- Purpose: carry and seal a thin steel cover over a motor that turns with a frame, in nearly saturated air at 37 °C.
- Datum: the outer face of the motor's flange, z = 0, on the axis. The flange is 45 across; the motor's body above it is 35.
- Six M2.5 screws with 4.5 mm heads, on a 40 mm circle, at 30° and every 60° from there, clamp the motor's flange. They must hold this piece as well.
- The piece is slid on from the motor's far end. On the way it passes a rubber plug, 6.5 across, that stands 0.8 proud of the body at 0°.
- The cover is 64 across. Its edge rests at z = 3.5. Its bore is 61 up to z = 14, then narrows to 59 from z = 16.2 on.
- Four M3 screws enter the cover radially at z = 11, at 45°, 135°, 225° and 315°. No water may get in past them.
- The cover weighs little; the joint has to seal.
- 20 a year.

The cover's screws are the likely leak, so they go outside the seal. The O-ring lies beyond them, in the cover's 59 mm bore, and their M3 holes are blind. From the 60.9 mm seat to the 45.5 mm inner bore the wall is 7.7 mm; the drill goes 5.8 mm deep.

It is a turned ring of aluminium 6061, 20 mm high. The O-ring's groove is 56.6 mm across and leaves 1.2 mm for a 1.5 mm cord, a 20% squeeze. A 64 mm rim at the bottom stops the cover's edge at z = 3.5.

A floor 1.5 mm thick lies on the motor's flange, under the six screws. Their heads reach 44.5 mm across, just inside the 45.5 mm bore. The floor fits round the 35 mm motor, so it needs a notch, 10 mm across, to pass the rubber plug. The O-ring doesn't seal this floor: flange sealant goes between it and the motor's flange, all round outside the screw holes and the notch, and the six screws take sealing thread-locker.

The part in CadQuery (millimetres):

```python
"""Cover base. The cover's screws lie outside the O-ring, so their holes are blind.
The outer face of the motor's flange, z = 0 in the brief, is at z = 34 here."""

import math
import cadquery as cq

PITCH = {2: 0.4, 2.5: 0.45, 3: 0.5, 4: 0.7, 5: 0.8}  # ISO 261 coarse
CLEAR = {2: 2.4, 2.5: 2.9, 3: 3.4, 4: 4.5, 5: 5.5}  # ISO 273 medium
LEAD = 0.4  # lead-in chamfers
RING_ROOM = 1.2
RING_GROOVE = 2
STACK_PCD, STACK_ANGLE, STACK_M = 40, 90, 2.5  # the six screws through the floor
MOTOR_D = 35
MOTOR_FLANGE_END = 34
COVER_D = 64
COVER_Z = 37.5
COVER_WALL = 1.5
COVER_SCREW_Z = 45
COVER_SCREW_ANGLES = (45, 135, 225, 315)
COVER_BASE_BORE, COVER_BASE_FOOT, COVER_BASE_FLOOR, COVER_BASE_END = 45.5, 53, 35.5, 54
PLUG_NOTCH_D, PLUG_NOTCH_X = 10, 15  # lets the cover's base pass the grease plug
COVER_SEAT = COVER_D - 2 * COVER_WALL - 0.1
COVER_RING_Z = 51.5
COVER_LAND, COVER_CONE = 59, (48, 50.2)  # the cover seals in a bore 2 smaller than its mouth, so its screw holes pass clear of the O-ring


def polar(r, angle, z=0):
    return r * math.cos(math.radians(angle)), r * math.sin(math.radians(angle)), z


def radial(r, angle, z):
    """The plane that touches a cylinder of radius r; its x lies along the cylinder's axis."""
    return cq.Plane(origin=polar(r, angle, z), xDir=(0, 0, 1), normal=polar(1, angle))


def tapped(body, plane, m, depth):
    """Blind threads, drilled three pitches deeper."""
    return body.copyWorkplane(cq.Workplane(plane)).cboreHole(m - PITCH[m], m, depth, depth + 3 * PITCH[m])


def half_section(*points):
    """The half section of a round piece, from (diameter, z) or (diameter, z, chamfer)."""
    outline = []
    for before, (d, z, *size), after in zip(points[-1:] + points[:-1], points, points[1:] + points[:1]):
        corner = cq.Vector(d / 2, z)
        if not size:
            outline.append(corner)
            continue
        for other in (before, after):
            side = cq.Vector(other[0] / 2, other[1]) - corner
            outline.append(corner + side.normalized() * size[0])
    return cq.Workplane("XZ").polyline(outline).close()


seat, land, groove, half, step = COVER_SEAT, COVER_LAND - 0.1, COVER_LAND - 2 * RING_ROOM, RING_GROOVE / 2, COVER_CONE[0] - 0.2
base = half_section(
    (MOTOR_D, MOTOR_FLANGE_END, 0.3), (COVER_BASE_FOOT, MOTOR_FLANGE_END, LEAD), (COVER_BASE_FOOT, COVER_Z - 1.5),
    (COVER_D, COVER_Z - 1.5, LEAD), (COVER_D, COVER_Z), (seat, COVER_Z), (seat, step, LEAD), (land, step), (land, COVER_RING_Z - half),
    (groove, COVER_RING_Z - half), (groove, COVER_RING_Z + half), (land, COVER_RING_Z + half), (land, COVER_BASE_END, 0.8),
    (COVER_BASE_BORE, COVER_BASE_END, LEAD), (COVER_BASE_BORE, COVER_BASE_FLOOR), (MOTOR_D, COVER_BASE_FLOOR),
).revolve(360, (0, 0, 0), (0, 1, 0))

floor = COVER_BASE_FLOOR - MOTOR_FLANGE_END
base = (
    base.copyWorkplane(cq.Workplane("XY", origin=(0, 0, COVER_BASE_FLOOR)))
    .polarArray(STACK_PCD / 2, STACK_ANGLE, 360, 6)
    .hole(CLEAR[STACK_M], floor)
    .pushPoints([(PLUG_NOTCH_X, 0)])
    .hole(PLUG_NOTCH_D, floor)
)
for angle in COVER_SCREW_ANGLES:
    base = tapped(base, radial(seat / 2, angle, COVER_SCREW_Z), 3, 4.3)

result = base
```
